A robot's turn axis ends on a slider in a curved track of its iron base. This part shuts the track from above.

- Track: 30 wide on radius 155, 24 deep. Its round ends reach 98° to each side of the middle.
- Slider: a shoe 29.4 wide and ±26° long, with a horn from radius 145 to 165 and ±7° that must stand out through the part.
- Travel: ±17.5° in use, and up to 24° more in a crash.
- Beyond the slider lie a rubber slug and steel rings, which must not climb out as they are squashed.
- A crash pushes the horn with up to 37 kN, 39 mm above the shoe's mid-height.
- Room: radii 125.5 to 184.5, within ±110°. A dog sweeps past 18 mm above the track's top face, and from radius 181 outward the turning head's skirt passes 16 mm above it.
- Grease and dust. 1,000 a year.

The crash load decides this part. It tips the shoe: 37 kN × 39 mm over a shoe 136 mm long lifts its tail with at least 10 kN. I use 8 mm S235 plate, laser cut and zinc plated.

The plate is a sector 57 wide and ±103.6° long, so it also covers the track's round ends. Its slot is 22 wide, which leaves 1 mm beside the horn. It runs to ±48.5°, the sum of horn, travel and crash stroke (7 + 17.5 + 24). That leaves a lip of nearly 4 mm over each edge of the shoe. Each end of the slot also lies open over the first 5° of the rubber slug, or 13.5 mm. The slug can bulge up there until the shoe has moved on and covers the gap; the lips and the plate beyond hold the rest of it down.

Twenty M6 screws stand in two rows at radii 133 and 177, just outside the track, so the lips reach only 7 mm from screw line to shoe. Their 6.6 holes are drilled in a jig. Plate and screw heads together are 14 high and pass under the dog with 4 to spare, and under the skirt's edge with 2.

CAD program (build123d, mm):

```python
"""Stop keeper. It lies on z = 0, the track's top face, round the turn axis; the track's middle is at -110 degrees from x. TRACK_FLOOR and TRACK_TOP count from the base's foot."""

import math
from dataclasses import dataclass
from build123d import *

X, Y, Z = Vector(1, 0, 0), Vector(0, 1, 0), Vector(0, 0, 1)


def polar(radius, angle, centre=(0, 0)):
    return centre[0] + radius * math.cos(math.radians(angle)), centre[1] + radius * math.sin(math.radians(angle))


def apart(first, second, gap):
    """The angle between two places, at the radii first and second, that are gap from each other."""
    return math.degrees(math.acos((first ** 2 + second ** 2 - gap ** 2) / (2 * first * second)))


def grid(us, vs):
    return [(u, v) for u in us for v in vs]


def at_z(z, spots):
    return [Vector(x, y, z) for x, y in spots]


TURN_RANGE = 180
OVERRUN = 1.5
BASE = HEAD = Location()
METRIC = {3: (0.5, 5.5, 2.5, 3.4, 6.5, 2.5), 4: (0.7, 7, 3, 4.5, 8, 3.3), 5: (0.8, 8.5, 4, 5.5, 10, 4.2), 6: (1, 10, 5, 6.6, 11, 5),
          8: (1.25, 13, 6, 9, 15, 6.8), 10: (1.5, 16, 8, 11, 18, 8.5), 12: (1.75, 18, 10, 13.5, 20, 10.2)}
WASHERS = {4: (4.3, 9, 0.8), 5: (5.3, 10, 1), 6: (6.4, 18, 1.6), 8: (8.4, 16, 1.6), 10: (10.5, 20, 2)}  # ISO 7089, for M6 ISO 7093: bore, outside, thickness
TRACK_RADIUS = 155
TRACK_WIDTH = 30
TRACK_FLOOR = 136
TRACK_TOP = 160
TRACK_ANGLE = -110
TURN_BUFFER = (TRACK_WIDTH, 12, TRACK_TOP - TRACK_FLOOR)  # outside, bore and height; the keeper shuts it in but for the slot's end, and it swells into its bore and the room beside it
CRUSH_RING, CRUSH_RINGS = (24, 16, 23.5), 5  # outside, bore and height, and so many a side; flattened, they spread to the track's width
SLIDER_HALF, HORN_HALF, TURN_DOG_HALF, BUFFER_GIVE = 26, 7, 9, 24  # degrees
HORN_WIDTH = 20
KEEPER_WIDTH = 57
KEEPER_SHEET = 8
SLIDER_TRAVEL = TURN_RANGE + OVERRUN - 180 + HORN_HALF + TURN_DOG_HALF
BUFFER_ANGLE = SLIDER_HALF + SLIDER_TRAVEL + math.degrees(math.asin(TURN_BUFFER[0] / 2 / TRACK_RADIUS))
RING_RADIUS = TRACK_RADIUS + (TRACK_WIDTH - CRUSH_RING[0]) / 2
FIRST_RING = BUFFER_ANGLE + apart(TRACK_RADIUS, RING_RADIUS, (TURN_BUFFER[0] + CRUSH_RING[0]) / 2)
RING_ANGLES = [FIRST_RING + k * apart(RING_RADIUS, RING_RADIUS, CRUSH_RING[0]) for k in range(CRUSH_RINGS - 1)]
LAST_RING = RING_ANGLES[-1] + apart(RING_RADIUS, TRACK_RADIUS, CRUSH_RING[0])
TRACK_HALF = LAST_RING - apart(TRACK_RADIUS, TRACK_RADIUS, RING_RADIUS - TRACK_RADIUS)
KEEPER_HALF = TRACK_HALF + 11
KEEPER_SPOTS = [polar(TRACK_RADIUS + off, TRACK_ANGLE + side * angle) for side in (-1, 1) for off, angle in grid((-22, 22), (8, 24, 44, 70, 98))]


@dataclass(frozen=True, eq=False)
class Screws:
    """Screws at spots on a joint face of a link; they hold what is grip thick, with their heads toward way."""
    link: Location
    spots: list
    way: Vector
    size: int
    length: float
    grip: float
    through: float = 0  # the thickness of a wall that is tapped right through
    washer: bool = False
    painted: bool = False

    pitch = property(lambda self: METRIC[self.size][0])
    clearance = property(lambda self: METRIC[self.size][3])
    counterbore = property(lambda self: WASHERS[self.size][1] + 1 if self.washer else METRIC[self.size][4])
    stack = property(lambda self: self.grip + (WASHERS[self.size][2] if self.washer else 0))
    tap_drill = property(lambda self: METRIC[self.size][5])
    thread_depth = property(lambda self: self.through or math.ceil(self.length - self.stack + 1.5 * self.pitch))
    drill_depth = property(lambda self: math.ceil(self.thread_depth + 2 * self.pitch))
    heads = property(lambda self: [spot + self.way * self.grip for spot in self.spots])
    kind = property(lambda self: f"M{self.size}x{self.length}" + " painted" * self.painted)


KEEPER_SCREWS = Screws(BASE, at_z(TRACK_TOP, KEEPER_SPOTS), Z, 6, 20, KEEPER_SHEET)


def closed(bends):
    """The face inside arcs (start, middle, end), chamfers (start, end) and corners, joined by lines."""
    edges = []
    for bend, following in zip(bends, bends[1:] + bends[:1]):
        if len(bend) > 1:
            edges.append((Edge.make_three_point_arc if len(bend) == 3 else Edge.make_line)(*bend))
        if (following[0] - bend[-1]).length > 1e-6:
            edges.append(Edge.make_line(bend[-1], following[0]))
    return Face(Wire(edges))


def sector(inner, outer, half, middle=0, corner=0):
    """Part of a ring, half degrees to each side of middle."""
    face = closed([tuple(Vector(*polar(radius, middle + way * k * half)) for k in (-1, 0, 1)) for radius, way in ((outer, 1), (inner, -1))])
    return face.fillet_2d(corner, face.vertices()) if corner else face


def along_track(width, half, corner=0, middle=TRACK_ANGLE):
    return sector(TRACK_RADIUS - width / 2, TRACK_RADIUS + width / 2, half, middle, corner)


def slab(face, way, start, end, mode=Mode.ADD):
    """Extrudes a sketch in (y, z), (x, z) or (x, y) along X, Y or Z."""
    plane = Plane.YZ if way == X else Plane.XZ if way == Y else Plane.XY
    extrude(Pos(way * start) * plane.location * face, end - start, dir=way, mode=mode)


def pierce(spots, diameter):
    """Holes along z, right through."""
    with Locations(*spots):
        Hole(diameter / 2)


def stop_keeper_face():
    with BuildSketch() as keeper:
        add(along_track(KEEPER_WIDTH, KEEPER_HALF, 4))
        add(along_track(HORN_WIDTH + 2, HORN_HALF + SLIDER_TRAVEL + BUFFER_GIVE, 2), mode=Mode.SUBTRACT)
    return keeper.face()


with BuildPart() as keeper:
    slab(stop_keeper_face(), Z, 0, KEEPER_SHEET)
    pierce(KEEPER_SPOTS, KEEPER_SCREWS.clearance)

result = keeper.part
```
